Design the side and back walls of a refrigerator's inner lining. Datum: the middle of the back wall's top edge.

- The lining is 978 mm wide outside. From the rear face of its front sheet to the back wall's outer face is 577.4 mm, and the walls are 1,438.4 mm high. Front sheet, floor and roof are welded on.
- Two shelf supports 940 mm long are welded flat to the back wall; each carries 300 N.
- Through the back wall pass an M16 cable gland at x = −179 and 10 mm pipes at x = ±150, all 60 mm down, and a 16 mm pipe at x = −120, 100.5 mm down. The pipes are sealed in with silicone.
- Foam surrounds the walls and bonds to them; they are shored while it is poured.

Staff rinse and wipe the inside daily, so no dirt may lodge in the rear corners. Our press brake folds 1,250 mm at most. 80 a year.

One sheet makes all three walls, so there is no seam in the rear corners where dirt could lodge. It is stainless 304 for the daily rinse, and 0.6 mm thick because the foam backs it everywhere.

The corners are 1,438.4 mm long, too long for our press brake. Rolls can't make them either: a roll that fits inside so tight a corner is under 32 mm thick, and bows over that length. So a shop with a press brake of 1.5 m or more bends them with a radius punch, ground a little tighter to allow for springback. Their inside radius is 16 mm, which a cloth can follow. It leaves 976.8 − 32 = 944.8 mm of flat back wall, just enough for the 940 mm shelf supports. A 20 mm radius would leave 936.8 mm, and the supports would ride up on the curves.

The four service holes are cut in the flat sheet before bending: 16.2 mm for the gland, 11 mm for the thin pipes and 17 mm for the thick one. The pipes get 1 mm of play for the silicone.

CAD program (FreeCAD, mm):

```python
"""Liner wrap. The origin is the middle of the open front, at the foot; seen from the front, x runs right, y back and z up.
The brief's datum, the middle of the back wall's top edge, is at (0, 577.4, 1438.4)."""

import FreeCAD as App
import Part
from FreeCAD import Vector

WIDTH = 1100
DEPTH = 700
SKIN = 1
FLOOR_T = 1
BASE_TOP = 512
TOP_Z = 2073
SHELL_Z = BASE_TOP + FLOOR_T
FOAM, LINER_T, COVE = 60, 0.6, 16
LINER_W, LINER_D = WIDTH - 2 * (SKIN + FOAM), DEPTH - 2 * (SKIN + FOAM)
LINER_Z, LINER_TOP = SHELL_Z + FOAM, TOP_Z - SKIN - FOAM
LINER_H = LINER_TOP - LINER_T - LINER_Z
DRAIN_D = 16
COOLER_W, COOLER_H, COOLER_T = 340, 110, 1.5  # it passes a door opening, and hangs under the roof
STUB_X = 150
STUB_DROP = 60
COOLER_BOX_T = 18
RISER_D = 10
MELT_AT = (-120, 170)
GLAND_HOLE = 16.2
COOLER_Z = LINER_TOP - LINER_T
CABLE_X, STUB_Z, MELT_Z = -(COOLER_W + COOLER_BOX_T) / 2, COOLER_Z - STUB_DROP, COOLER_Z + COOLER_T + DRAIN_D / 2 - COOLER_H
BACK_PORTS = [  # the cable's gland; the three pipes are sealed in with silicone
    (CABLE_X, STUB_Z, GLAND_HOLE), (STUB_X, STUB_Z, RISER_D + 1), (-STUB_X, STUB_Z, RISER_D + 1), (MELT_AT[0], MELT_Z, DRAIN_D + 1)]


def drilled(part, place, d, reach=12):
    """The part with a hole through the back wall at the place."""
    drill = Part.makeCylinder(d / 2, reach, place - Vector(0, reach / 2, 0), Vector(0, 1, 0))
    return part.cut(drill)


def block(w, depth, height, r):
    """A box with its two upright back edges rounded."""
    box = Part.makeBox(w, depth, height, Vector(-w / 2, 0, 0))
    edges = [e for e in box.Edges
             if abs(e.CenterOfMass.y - depth) < 0.01 and abs(e.CenterOfMass.z - height / 2) < 0.01]
    return box.makeFillet(r, edges)


def wrap(w, depth, height, t, r):
    """A sheet folded to a U that is open toward -y."""
    outer = block(w, depth, height, r + t)
    inner = block(w - 2 * t, depth - t, height, r)
    return outer.cut(inner)


sheet = wrap(LINER_W, LINER_D - LINER_T, LINER_H, LINER_T, COVE)
for x, z, hole in BACK_PORTS:
    sheet = drilled(sheet, Vector(x, LINER_D - 2 * LINER_T, z - LINER_Z), hole)

result = sheet
Part.show(result)
```
